- A second soft layer on the back of a small robot's pelvis, for falls onto the battery.
- It lies on a 6 mm foam pad, which is flat for 40 mm to each side of the middle and curves forward beyond that.
- It is glued to the pad, and one wire staple goes through both.
- Heights from the hip roll axes: the pad's top edge is at 19 mm, and the battery behind it spans -48 to 14 mm.
- Battery leads pass above the pad's top edge and must stay free.
- The robot weighs 3.3 kg and falls several times in a match.
- Three a year.

Nothing here needs a shape of its own, so the flap is a plain rectangle cut from 3 mm foam sheet, 72 x 40 mm with 2 mm corners. With the pad it makes 9 mm of foam over the upper part of the battery.

It reaches 36 mm to each side and so stays on the pad's flat part; it need not be formed warm. Its top is level with the pad's edge at 19 mm and leaves the leads free. Below -21 mm the battery has only the pad.

CAD program (FreeCAD, mm):

```python
"""Pad flap, drawn lying down: y is the height from the hip roll axes, and z = 0 is the face on the pad."""

import FreeCAD as App
import Part
from FreeCAD import Vector

FLAP_HALF, FLAP_T, FLAP_Z = 36.0, 3.0, (-21.0, 19.0)

flap = Part.makeBox(2 * FLAP_HALF, FLAP_Z[1] - FLAP_Z[0], FLAP_T, Vector(-FLAP_HALF, FLAP_Z[0], 0))
corners = [e for e in flap.Edges if abs(e.CenterOfMass.z - FLAP_T / 2) < 0.01]

result = flap.makeFillet(2, corners)
Part.show(result)
```
